An upright wall behind a scrubber's nose carries its electronics and closes the tank bay. Datum (mm): y from the centreline, z from the floor; rear face on the plastic body at x = 290, front toward smaller x.
- Body: six M6 threads at y ±250, z 380, 680 and 980. Its lengths vary by 1%.
- Nose: 4 mm skin, half width 286 at z = 400, leaning in 1 degree and tapering 2 degrees forward. Six M5 from the side at x = 264, z 440, 690 and 930.
- Electronics box, 400 × 450: M6 at y ±180, z 515 and 925. Three cables leave its back for the bay, at y -130, -40 and 115, z 550.
- Two tank pegs, M8, y ±182, z 650, about 0.3 kN upward each.
- Cable arm: M5 at y ±22, z 422.
- Small units, M4 pairs (centre; pitch): drive (112, 395; 124 across), modem (-135, 998; 94 across), fuse (-110, 410; 90 upright), contactor (-175, 410; 78 upright).
- Battery cable at (-58, 470).
- Need: 500 yearly.

This wall is mostly a pattern of holes in one plane, so I laser-cut it from 3 mm mild steel, fold it and coat it. A hole pattern in sheet needs no tool and is easy to change.

It runs from z = 335 to 1,025. Along each side a flange 560 mm long folds forward by 38 mm. It follows the nose's lean and taper, takes the nose's screws square to the skin, and stiffens the sheet.

The plastic body varies by 1%, up to 4 mm at the far screws. Its six holes are therefore slots, 7.5 mm wide, that all point at the middle of the pattern. The wall stays centred whichever way the body has shrunk.

Behind the middle of the electronics box the sheet carries nothing, and an opening of 320 × 390 mm saves 2.9 kg and lets the box's three rear cables through. Holes for nose, cable arm and small units take pressed-in nuts, since nobody can reach behind the wall later.

CAD program (build123d, mm):

```python
"""Bulkhead."""

import math
from build123d import *

SIDES = (-1, 1)
X, Y, Z = Vector(1, 0, 0), Vector(0, 1, 0), Vector(0, 0, 1)
CLEAR = {3: 3.4, 4: 4.5, 5: 5.5, 6: 6.6, 8: 9, 10: 11}  # ISO 273 clearance holes


def rounded(corners, inset=0):
    """A face through corners (u, v) or (u, v, radius), its outline moved inward by inset."""
    points = [Vector(c[0], c[1]) for c in corners]
    hand = math.copysign(1, sum(a.cross(b).Z for a, b in zip(points, points[1:] + points[:1])))
    turns = []
    for k, point in enumerate(points):
        before, after = (point - points[k - 1]).normalized(), (points[(k + 1) % len(points)] - point).normalized()
        angle = math.atan2(before.cross(after).Z, before.dot(after))
        point += Z.cross(before + after).normalized() * (hand * inset / math.cos(angle / 2))
        radius = corners[k][2] - math.copysign(1, angle * hand) * inset if len(corners[k]) > 2 and corners[k][2] else 0
        if radius > 0:
            leg = radius * math.tan(abs(angle) / 2)
            turns.append([point - before * leg, point + (after - before).normalized() * (radius / math.cos(angle / 2) - radius), point + after * leg])
        else:
            turns.append([point])
    edges = []
    for turn, following in zip(turns, turns[1:] + turns[:1]):
        if len(turn) == 3:
            edges.append(Edge.make_three_point_arc(*turn))
        if (following[0] - turn[-1]).length > 1e-6:
            edges.append(Edge.make_line(turn[-1], following[0]))
    return Face(Wire(edges))


def oblong(u0, u1, v0, v1, radius=0):
    return [(u0, v0, radius), (u1, v0, radius), (u1, v1, radius), (u0, v1, radius)]


def cross_plane(x):
    """Sketch plane with u = y and v = z; its normal is +x."""
    return Plane.YZ.offset(x)


def facing(origin, way, across=None):
    """A place whose z axis points the given way."""
    way = Vector(way).normalized()
    across = Vector(across) if across else (X if abs(way.Y) > 0.5 or abs(way.Z) > 0.999 else Y)
    return Plane(origin, (across - way * across.dot(way)).normalized(), way).location


def spot(place, x=0, y=0, z=0):
    return (place * Pos(x, y, z)).position


def way_of(place, x=0, y=0, z=1):
    return spot(place, x, y, z) - place.position


def pair(span):
    return [Pos(side * span / 2, 0) for side in SIDES]


def grid(span_x, span_y):
    return [Pos(u * span_x / 2, v * span_y / 2) for u in SIDES for v in SIDES]


def each(places, pattern):
    return [place * step for place in places for step in pattern]


def lifted(places, height):
    return [place * Pos(0, 0, height) for place in places]


def bent(points, thick, radius=None):
    """The section of a bent sheet: points run along one face, and the metal lies to their left."""
    radius, line = radius or thick, [Vector(*p) for p in points]
    runs = [(b - a).normalized() for a, b in zip(line, line[1:])]
    near, far = [], []
    for point, before, after in zip(line, runs[:1] + runs, runs + runs[-1:]):
        angle = math.atan2(before.cross(after).Z, before.dot(after))
        other = point + Z.cross(before + after).normalized() * (thick / math.cos(angle / 2))
        radii = (0, 0) if abs(angle) < 1e-6 else (radius + thick, radius) if angle > 0 else (radius, radius + thick)
        near.append((point.X, point.Y, radii[0]))
        far.append((other.X, other.Y, radii[1]))
    return rounded(near + far[::-1])


def holes(places, diameter, depth=12):
    with Locations(*places):
        Cylinder(diameter / 2, 2 * depth, mode=Mode.SUBTRACT)


def slots(places, diameter, play, depth=12):
    """Each lets its screw move by play both ways along the place's x."""
    for place in places:
        extrude(place * rounded(oblong(-play - diameter / 2, play + diameter / 2, -diameter / 2, diameter / 2, diameter / 2)), depth, both=True, mode=Mode.SUBTRACT)


def shrink_slots(places, diameter, datum):
    """Slots for screws in a rotomoulding: they point at the datum, and take up the scatter of the way to it."""
    for place in places:
        ray = place.position - Vector(datum)
        slots([facing(place.position, way_of(place), ray)], diameter, math.ceil(ROTO_SCATTER * ray.length))


def lengthwise(face, x0, x1, mode=Mode.ADD):
    """A front view (y, z) carried from x0 to x1."""
    extrude(cross_plane(x0) * face, x1 - x0, dir=X, mode=mode)


FLOOR_Z = 280  # top of the chassis, where the body stands
HALF = 288  # half the width at that height
FLANK_LEAN = 1  # the flanks lean in toward the top, degrees
SEAM_X = 290  # the body's front face


def half_at(z):
    return HALF - (z - FLOOR_Z) * math.tan(math.radians(FLANK_LEAN))


ROTO_SCATTER = 0.01  # by which the lengths of a rotomoulding vary
BODY_BOLTS = [facing((x, side * y, FLOOR_Z), -Z) for x, y in ((320, 240), (700, 235), (925, 228)) for side in SIDES]
BULKHEAD_BOLTS = [facing((SEAM_X, side * 250, z), -X) for z in (380, 680, 980) for side in SIDES]
BODY_DATUM, BULKHEAD_DATUM = ((a.position + b.position) / 2 for a, b in (BODY_BOLTS[:2], BULKHEAD_BOLTS[2:4]))
TANK_PEGS = [facing((SEAM_X, side * 182, 650), X) for side in SIDES]
COVER_WALL, COVER_DRAFT = 4, 2


def on_cover(x, z, side, lean=FLANK_LEAN):
    """A place on the drafted flank of the nose or of the front cover."""
    draft = math.tan(math.radians(COVER_DRAFT))
    return facing((x, side * ((half_at(z) if lean else HALF) - (SEAM_X - x) * draft), z), (-draft, side, math.tan(math.radians(lean))), X)


NOSE_SCREWS = [on_cover(264, z, side) for z in (440, 690, 930) for side in SIDES]
BUFFER = 20
BULKHEAD_THICK, BULKHEAD_Z = 3, (335, 1025)
BULKHEAD_X = SEAM_X - BULKHEAD_THICK


def on_bulkhead(y, z):
    return facing((BULKHEAD_X, y, z), -X, -Y)


BOX_THICK = 2
BOX_AT = on_bulkhead(0, 720) * Pos(0, 0, BUFFER + BOX_THICK)
BOX_FEET = grid(360, 410)
GROMMET_HOLE, CLINCH_HOLE = 28, {4: 5.4, 5: 6.4}
BATTERY_GROMMET = on_bulkhead(-58, 470)
UNITS = {  # length, width, height; two feet on the long axis
    "computer": ((140, 90, 50), BOX_AT * Pos(-35, 72)), "converter": ((70, 44, 28), BOX_AT * Pos(105, 110) * Rot(0, 0, 90)), "relay": ((110, 40, 45), BOX_AT * Pos(162, 110) * Rot(0, 0, 90)),
    "drive": ((110, 90, 42), on_bulkhead(112, 395)), "modem": ((80, 44, 24), on_bulkhead(-135, 998)),
    "fuse": ((76, 32, 18), on_bulkhead(-110, 410) * Rot(0, 0, 90)), "contactor": ((64, 50, 52), on_bulkhead(-175, 410) * Rot(0, 0, 90))}


def unit_feet(*names):
    return [p for name in names for p in each([UNITS[name][1]], pair(UNITS[name][0][0] + 14))]


SHELF_Z = 452
CABLE_ARM_SCREWS = each([on_bulkhead(0, SHELF_Z - 30)], pair(44))


def window(place, size, radius, depth=8):
    extrude(place * rounded(oblong(-size[0] / 2, size[0] / 2, -size[1] / 2, size[1] / 2, radius)), depth, both=True, mode=Mode.SUBTRACT)


lean = math.radians(FLANK_LEAN)
edge = half_at(400) - COVER_WALL
rise = Vector(0, -math.sin(lean), math.cos(lean))
with BuildPart() as flange:
    extrude(Plane((SEAM_X, edge, 400), X, rise) * bent([(0, -20), (0, 0), (-38, -38 * math.tan(math.radians(COVER_DRAFT)))], BULKHEAD_THICK), 560, dir=rise)
with BuildPart() as bulkhead:
    half = [(half_at(z) - COVER_WALL - 9, z, 8) for z in BULKHEAD_Z]
    lengthwise(rounded(half + [(-y, z, r) for y, z, r in half[::-1]]), BULKHEAD_X, SEAM_X)
    add([flange.part, flange.part.mirror(Plane.XZ)])
    window(on_bulkhead(0, 710), (320, 390), 20)
    shrink_slots(BULKHEAD_BOLTS, 7.5, BULKHEAD_DATUM)
    holes(TANK_PEGS, CLEAR[8])
    holes([BATTERY_GROMMET], GROMMET_HOLE)
    holes(lifted(each([BOX_AT], BOX_FEET), -BUFFER), CLEAR[6])
    holes(NOSE_SCREWS + CABLE_ARM_SCREWS, CLINCH_HOLE[5])
    holes(unit_feet("drive", "modem", "fuse", "contactor"), CLINCH_HOLE[4])

result = bulkhead.part
```
